A flat suction fan sits under the lid of a robot vacuum. Design the housing that collects the air from its impeller and carries its motor. Datum: the fan axis and the tops of two mounting posts; the impeller turns anticlockwise seen from above.

- Posts at (46, −4) and (−42, 4) mm. A rubber grommet on each has a groove 1.6 mm wide, 2 to 3.6 mm up, with a neck of 6 mm.
- Impeller: 60 mm across, its blades 29 mm in radius, 4.4 to 11.8 mm up; its inlet collar, 28.6 mm across, goes on to 14.2 mm, into the lid's inlet. A flat lid with the air inlet closes the housing at 13 mm and is welded to its rim. Beyond the housing the lid rests on a foam cushion, which steadies the fan about the line through the posts.
- Motor below: its plate's upper face is 9 mm under the datum, with three 2.2 mm screws from below on a radius of 15.5 mm, at 60, 180 and 300°. Its spinning can, 24 mm across, reaches 0.8 mm up; a 3 mm shaft goes on to the impeller.
- Air leaves toward −x.
- 15,000 rpm, 1300 Pa; little vibration may reach the posts.
- 500,000 a year.

Air leaves the impeller all the way round, so the channel must widen in the direction of rotation. I draw the wall as three arcs that step outward to a straight outlet along −x. Over the 29 mm blades the gap grows from 3 mm at the tongue to 10 mm at the outlet. Two millimetres remain beside the 60 mm rim.

The pressure is small, so ABS with 1.6 mm walls will do. The same 1.6 mm suits the grommets: two ears run out from the floor into their grooves, and the housing touches only rubber there.

The motor hangs under the floor on three posts, 4.8 mm across and 11 mm long. Their inner sides clear the spinning can by about 1 mm, and the screws form their own threads. A 6 mm hole passes the shaft.

The top stays open for the impeller and the lid. Channel and posts lie on opposite sides of the floor, and a plain two-part mould forms both.

The model, in OpenSCAD:

```openscad
// Scroll. The origin lies on the fan's axis, 38 mm under the tops of the mounting posts.

$fn = 96;
eps = 0.01;

WALL = 2;
DRAFT = 0.6;
LEAN = tan(DRAFT);
RIB_COVE = WALL / 4;  // radius of inside corners at the roots of ribs and posts
FAN_TURN = 30;
IMPELLER_R = 29;
SCROLL_Z = 40;
SCROLL_TOP = 51;
FAN_WALL = 1.6;
OUTLET_L = 42;
FAN_EARS = [[46, -4], [-42, 4]];
FAN_POST_R = 15.5;
FAN_PLATE_Z = 29;
SMALL_PILOT = 1.75;  // for thread-forming screws of 2.2

function polar(r, angle, centre = [0, 0]) = centre + r * [cos(angle), sin(angle)];

// The points of an arc, without its end.
function arc(r, start, end, centre = [0, 0], steps = 45) =
    [for (i = [0 : steps - 1]) polar(r, start + (end - start) * i / steps, centre)];

FAN_POSTS = [for (k = [0 : 2]) polar(FAN_POST_R, 90 - FAN_TURN + 120 * k)];

// Three arcs that widen counterclockwise from the tongue to the straight outlet.
function volute(inset, end) =
    let (
        r = IMPELLER_R + 4.6 - inset,
        step = 2,
        mouth_y = 22 + inset,
        round_r = 1 + inset,
        tongue_y = mouth_y - round_r,
        tongue = [-sqrt(pow(r + round_r, 2) - pow(tongue_y, 2)), tongue_y],
        angle = atan2(tongue[1], tongue[0])
    )
    concat(
        arc(round_r, 90, angle - 180, tongue, 32),
        arc(r, angle, 270, steps = 64),
        arc(r + step, -90, 0, [0, step]),
        arc(r + 2.5 * step, 0, 90, [-1.5 * step, step]),
        [[-1.5 * step, r + 3.5 * step], [end, r + 3.5 * step], [end, mouth_y]]
    );

// A solid through outlines of equally many points, at rising levels.
module skin(outlines, levels) {
    n = len(outlines[0]);
    last = len(levels) - 1;
    polyhedron(
        points = [for (k = [0 : last]) for (p = outlines[k]) [p[0], p[1], levels[k]]],
        faces = concat(
            [[for (i = [0 : n - 1]) i]],
            [[for (i = [n - 1 : -1 : 0]) last * n + i]],
            [for (k = [0 : last - 1]) for (i = [0 : n - 1])
                let (a = k * n + i, b = k * n + (i + 1) % n)
                each [[a, a + n, b + n], [a, b + n, b]]]
        ),
        convexity = 6
    );
}

module housing() {
    narrowing = LEAN * (SCROLL_TOP - SCROLL_Z);
    skin([volute(0, -OUTLET_L), volute(narrowing, -OUTLET_L + narrowing)],
         [SCROLL_Z, SCROLL_TOP]);
}

// The room inside, with rounded corners around its floor.
module room(floor_z, r) {
    z = floor_z + r;
    centre = [FAN_WALL + LEAN * (SCROLL_TOP - z) + r / cos(DRAFT), z];
    // pairs of inset and level
    profile = concat(
        arc(r, 270, 180 + DRAFT, centre, 8),
        [polar(r, 180 + DRAFT, centre), [FAN_WALL - LEAN * eps, SCROLL_TOP + eps]]
    );
    skin([for (p = profile) volute(p[0], -OUTLET_L - 2 * FAN_WALL)],
         [for (p = profile) p[1]]);
}

module ear(at, height) {
    translate([0, 0, SCROLL_Z])
        linear_extrude(height)
            hull()
                for (x = [at[0], at[0] - 10 * sign(at[0])])
                    translate([x, at[1]]) circle(d = 10);
}

module post(d) {
    centre = [d / 2 - LEAN * RIB_COVE + RIB_COVE / cos(DRAFT), SCROLL_Z - RIB_COVE];
    rotate_extrude()
        polygon(concat(
            [[0, FAN_PLATE_Z], [d / 2 - LEAN * (SCROLL_Z - FAN_PLATE_Z), FAN_PLATE_Z]],
            arc(RIB_COVE, 180 - DRAFT, 90, centre, 8),
            [[centre[0], SCROLL_Z], [centre[0], SCROLL_Z + eps], [0, SCROLL_Z + eps]]
        ));
}

// A hole with a lead-in at the mouth: straight, but for the screws' pilots, which have draft.
module bore(d, mouth, end, lead = 0.3) {
    narrowing = d == SMALL_PILOT ? LEAN * (end - mouth) : 0;
    rotate_extrude()
        polygon([
            [0, mouth - eps], [d / 2 + lead + eps, mouth - eps],
            [d / 2, mouth + lead], [d / 2 - narrowing, end], [0, end]
        ]);
}

module scroll() {
    floor_z = SCROLL_Z + FAN_WALL;
    difference() {
        union() {
            difference() {
                union() {
                    housing();
                    for (at = FAN_EARS) ear(at, FAN_WALL);
                }
                room(floor_z, FAN_WALL / 2);
            }
            for (at = FAN_POSTS) translate(at) post(4.8);
        }
        for (at = FAN_POSTS) translate(at) bore(SMALL_PILOT, FAN_PLATE_Z, SCROLL_Z);
        for (at = concat([[0, 0]], FAN_EARS)) translate(at) bore(6, SCROLL_Z, floor_z + eps);
    }
}

scroll();
```
